- Carries one powered finger of a bionic hand and guides the nut that bends it. 480 a year, dry rooms.
- Datum: finger pivot; x across, y to the hand's back, z to the fingertip.
- Finger: fork 11 mm clear, 3 mm pivot pin; turns 90° and needs a stop at each end.
- Link: 1.9 mm thick at x 0, 2 mm pin at y 5, z 4.6.
- Rod: 1.9 mm thick at x 0; its 2.5 mm crank pin runs on radius 7, from 38° above −y to 52° below.
- Nut: diameter 6.95, axis y −5.5; its 2 mm cross pin travels z −7.7 to −17.5 and mustn't turn.
- Spring: coil of mean radius 3.95 round the pivot, on the +x side; its straight leg, 3.5 mm long, bears on the knuckle and ends at y 5.2, z −1.1.
- Motor: diameter 10, axis y 4.1, z −39 to −6; upper edge chamfered 0.8 mm.
- Drive housing: face z −37, M1.6 screws at x ±5.1, y −0.3.
- Frame: channel 13.7 wide, floor y −10; M2 screws at x 5.15, z −24 and x −5.15, z −33.
- Hand's covers: M1.6 screw, 2.3 mm into the stem's side at y −3, z −21; on the +x side of the index finger's knuckle and the −x side of the little finger's.
- Loads: pivot 650 N, rod 470 N.

Pivot, link pin and nut guide must keep their places under 650 N, so they share one piece, milled from 6061 plate.

The head is 10.5 mm wide, which leaves 0.25 mm a side in the fork. A 2.2 mm slot down its middle takes link and rod with 0.15 mm a side. The pivot pin is pressed into 2.98 mm holes and bears on 8.3 mm of metal: 650 / (3 × 8.3) = 26 MPa.

An arc slot, 2.9 mm wide, lets the crank pin pass, and its ends are the finger's stops. The spring lies in a ring groove that leaves a hub of 2.9 mm radius round the pivot pin.

Below, the stem is 13.6 mm wide and fits the frame's channel. A reamed 7 mm bore guides the nut, and a 2.1 mm slot in one side keeps its pin from turning. The back is cut away for the motor, with a 10.4 mm cradle at the foot.

CAD program (build123d, mm):

```python
"""Knuckle."""

import math
from collections import namedtuple
from build123d import *

Bore = namedtuple("Bore", "at way d depth kind sink", defaults=("drill", 0))
PITCH = {1.6: 0.35, 2: 0.4, 2.5: 0.45, 3: 0.5, 8: 1}
PX = (1, 0, 0)
NX = (-1, 0, 0)
PY = (0, 1, 0)
PZ = (0, 0, 1)
UP = (Align.CENTER, Align.CENTER, Align.MIN)
CUT = Mode.SUBTRACT
PIN_TIGHT = 1.98
CRANK_PIN = 2.5
AXLE_TIGHT = 2.98
SLOT = 2.2
MODULE = 0.4
WHEEL_TEETH = 26
PINION_TEETH = 22
Linkage = namedtuple("Linkage", "crank rod open")  # lengths, and the crank's angle at the open end
FINGER_DRIVE = Linkage(7, 12, 38)
TRAVEL = 90
SCREW_Y = -5.5
MOTOR_Y = SCREW_Y + MODULE * (WHEEL_TEETH + PINION_TEETH) / 2
STEM_W, STEM_FRONT, STEM_BACK, STEM_END, FOOT_BACK, FOOT_TOP, CRADLE_D = 13.6, -10, -1.2, -37, 5.5, -28.5, 10.4
GUIDE_D, GUIDE_TOP, GUIDE_SLOT, GUIDE_SLOT_W = 7, -2.5, (-17.9, -7.3), 2.1
CASE_SCREWS = [(5.1, -0.3), (-5.1, -0.3)]
MOUNT_SCREWS = [(5.15, -24), (-5.15, -33)]  # x, z on the stem's front
COVER_SCREW = (-3, -21)  # y, z on the stem's sides
ARC_SLOT_W = 2.9
STOP_GAP = 0.03
WIRE_W = 0.7
COIL_R = 3.95
LEG_ANGLE = 30
LEG_L = 3.5
COIL_ROOM_R, COIL_ROOM_W, COIL_FLOOR = 4.6, 1.7, 2
KNUCKLE_W = 10.5
KNUCKLE_FOOT = -9.5
KNUCKLE_UNDER = -5.3
SLOT_FLOOR = -3
KNUCKLE_HEAD = [(8.8, KNUCKLE_UNDER, 4), (8.8, 8, 3.4), (STEM_FRONT, 8, 6)]  # y, z, corner radius
KNUCKLE_PORT = (-8.2, 6.4, 2.6)  # grease port under the knuckle's face: z, width, height
ANCHOR = (5, 4.6)


def outline(points):
    """A sketch through (u, v) or (u, v, corner radius)."""
    with BuildSketch() as sketch:
        with BuildLine():
            Polyline(*[p[:2] for p in points], close=True)
        make_face()
        for u, v, radius in (p for p in points if p[2:] and p[2]):
            fillet(sketch.vertices().sort_by_distance((u, v, 0))[0], radius)
    return sketch.sketch


def across(sketch, x0, x1, mode=Mode.ADD):
    """Extrudes a (y, z) sketch from x0 to x1."""
    extrude(Plane.YZ.offset(x0) * sketch, x1 - x0, dir=PX, mode=mode)


def deep(sketch, y0, y1, mode=Mode.ADD):
    """Extrudes an (x, z) sketch from y0 to y1."""
    extrude(Plane.XZ.offset(-y0) * sketch, y1 - y0, dir=PY, mode=mode)


def block(x, y, z, mode=Mode.ADD, at=Location()):
    with Locations(at * Pos(sum(x) / 2, sum(y) / 2, sum(z) / 2)):
        Box(abs(x[1] - x[0]), abs(y[1] - y[0]), abs(z[1] - z[0]), mode=mode)


def rod(at, way, d, length, mode=Mode.ADD):
    with Locations(Plane(at, z_dir=way)):
        Cylinder(d / 2, length, align=UP, mode=mode)


def pilot(bore):
    """Diameter and depth to which a hole is drilled."""
    return (bore.d - PITCH[bore.d], bore.depth + 2 * PITCH[bore.d]) if bore.kind == "tap" else (bore.d, bore.depth)


def holes(bores):
    for bore in bores:
        d, depth = pilot(bore)
        mouth = [(bore.sink / 2, 0), (bore.d / 2, (bore.sink - bore.d) / 2)] if bore.sink else [(bore.d / 2, 0)]
        core = [(d / 2, bore.depth), (d / 2, depth)] if bore.kind == "tap" else []
        point = 0 if bore.kind == "flat" else d / 2 / math.tan(math.radians(70))
        at = Plane(bore.at, z_dir=bore.way)
        revolve(at * (Plane.XZ * outline([(0, 0), *mouth, (bore.d / 2, bore.depth), *core, (0, depth + point)])), Axis(bore.at, bore.way), mode=CUT)


def slot_sketch(a, b, width):
    with BuildSketch() as sketch:
        SlotCenterPoint(((a[0] + b[0]) / 2, (a[1] + b[1]) / 2), b, width)
    return sketch.sketch


def turn(point, angle):
    c, s = math.cos(math.radians(angle)), math.sin(math.radians(angle))
    return point[0] * c - point[1] * s, point[0] * s + point[1] * c


def crank_pin(linkage, bend=0):
    """Where it stands so many degrees from the open end."""
    return turn((-linkage.crank, 0), bend - linkage.open)


GUIDE_BORE = Bore((0, SCREW_Y, STEM_END), PZ, GUIDE_D, GUIDE_TOP - STEM_END, "ream", GUIDE_D + 0.5)
STEM_BORES = [Bore((*p, STEM_END), PZ, 1.6, 5.2, "tap") for p in CASE_SCREWS]
KNOCK_OUT = Bore((STEM_W / 2, SCREW_Y, -16.5), NX, 1.6, STEM_W / 2 - GUIDE_D / 2 + 0.3)  # lets a punch reach the nut's pin
MOUNT_BORES = [Bore((x, STEM_FRONT, z), PY, 2, 5.4, "tap") for x, z in MOUNT_SCREWS]
SIDE_BORES = [Bore((way * STEM_W / 2, *COVER_SCREW), (-way, 0, 0), 1.6, 4.6, "tap") for way in (1, -1)]


def pivot_bores(anchor):
    return [Bore((KNUCKLE_W / 2, *p), NX, d, KNUCKLE_W, "ream", d + 0.4) for p, d in (((0, 0), AXLE_TIGHT), (anchor, PIN_TIGHT))]


def stem_sketch(head):
    return outline([(STEM_FRONT, STEM_END), (FOOT_BACK, STEM_END), (FOOT_BACK, FOOT_TOP), (STEM_BACK, FOOT_TOP, 2.45), *head])


def crank_slot(linkage):
    """Its ends are the digit's stops: the crank pin meets them on both sides of the rod."""
    short = math.degrees(((ARC_SLOT_W - CRANK_PIN) / 2 - STOP_GAP) / linkage.crank)
    with BuildSketch() as sketch:
        SlotArc(Edge.make_three_point_arc(*[crank_pin(linkage, bend) for bend in (short, TRAVEL / 2, TRAVEL - short)]), ARC_SLOT_W)
    return sketch.sketch


def leg_angle(linkage):
    return LEG_ANGLE + FINGER_DRIVE.open - linkage.open


def coil_room(linkage):
    """The spring's groove, and the channel in which its leg bears"""
    aside = COIL_R + WIRE_W / 2 - COIL_ROOM_W / 2
    with BuildSketch() as sketch:
        Circle(COIL_ROOM_R)
        add(slot_sketch(*(turn((aside, -along), leg_angle(linkage)) for along in (LEG_L / 2, LEG_L)), COIL_ROOM_W))
        Circle(COIL_ROOM_R - COIL_ROOM_W, mode=CUT)
    return sketch.sketch


def stem_features():
    rod((0, MOTOR_Y, STEM_END), PZ, CRADLE_D, FOOT_TOP - STEM_END + 3, CUT)
    holes([GUIDE_BORE, *STEM_BORES])
    across(slot_sketch(*((SCREW_Y, z) for z in GUIDE_SLOT), GUIDE_SLOT_W), -STEM_W / 2, 0, CUT)


def knuckle_features(head, anchor, linkage):
    across(stem_sketch([(STEM_BACK, KNUCKLE_UNDER, 2.45), *head]), -STEM_W / 2, STEM_W / 2)
    for way in (1, -1):
        block((way * KNUCKLE_W / 2, way * STEM_W), (-15, 15), (KNUCKLE_FOOT, 15), CUT)
    block((-SLOT / 2, SLOT / 2), (-15, 15), (SLOT_FLOOR, 15), CUT)
    across(crank_slot(linkage), -STEM_W / 2, STEM_W / 2, CUT)
    across(coil_room(linkage), COIL_FLOOR, STEM_W / 2, CUT)
    holes([*pivot_bores(anchor), *MOUNT_BORES, KNOCK_OUT])


def port_sketch():
    z, width, height = KNUCKLE_PORT
    return slot_sketch(((height - width) / 2, z), ((width - height) / 2, z), height)


with BuildPart() as part:
    knuckle_features(KNUCKLE_HEAD, ANCHOR, FINGER_DRIVE)
    stem_features()
    deep(port_sketch(), STEM_FRONT, SCREW_Y, CUT)
    holes(SIDE_BORES)

result = part.part
```
